Compressed air in a ring groove pushes a clutch gear along. This part keeps the air behind a flat steel ring, which passes the push on to the gear.

- Groove: 84 mm inside and 104 mm outside diameter, fine turned walls.
- Steel ring: 85 to 103 mm, 1.5 mm thick; at rest its near face is 3 mm above the groove's floor, and it travels 5 mm away from it.
- From 9.5 mm above the floor the inner wall is cut by tooth gaps, which no sealing edge may reach.
- Air: 6 to 10.3 bar, from the floor side only.
- A spring of about 170 N at rest must push everything back, so drag has to be low.
- Gear oil on the other side, -20 to 120 °C.
- 2,000 a year.

Air comes from one side only, so two lips that face it will do. Pressure spreads them against the walls, and when it is vented they press only lightly, which leaves the spring's force for the clutch. O-rings would drag all the time.

Free, each lip stands 0.45 mm beyond its wall, so it touches before any pressure arrives. The lips are 1.2 mm thick at the tip and joined by a 1 mm web. The whole is 2.5 mm high and so rests 0.5 mm off the floor. After 5 mm of travel its back is 8 mm up, still below the tooth gaps.

I use FKM for the hot oil and press it onto the steel ring in a mould, so the flat back bonds to the ring and cannot tip or roll. The lips taper outwards from that back, and the mould parts at their ends, so they draw.

The model, in FreeCAD:

```python
"""Bonded seal. Two lips that face the air; the steel ring is bonded to its flat back.

z = 0 is at the lips' ends, 0.5 mm above the groove's floor at rest; z points to the steel ring.
"""

import FreeCAD as App
import Part
from FreeCAD import Vector

EDGE = 0.5  # gap between the back and each wall
PISTON_IN = 84
PISTON_OUT = 104
SEAL_H = 4
LIP_T = 1.2
LIP_H = 1.5
LIP_PRESS = 0.45
RING_T = 1.5
PISTON_R = (PISTON_IN + PISTON_OUT) / 4

half, back = (PISTON_OUT - PISTON_IN) / 4, SEAL_H - RING_T
lip = [(half - EDGE, back), (half + LIP_PRESS, 0), (half + LIP_PRESS - LIP_T, 0), (half - EDGE - LIP_T, LIP_H)]
points = [Vector(PISTON_R + r, 0, z) for r, z in lip] + [Vector(PISTON_R - r, 0, z) for r, z in lip[::-1]]
profile = Part.Face(Part.makePolygon(points + points[:1]))
seal = profile.revolve(Vector(0, 0, 0), Vector(0, 0, 1), 360)

result = seal
Part.show(result)
```
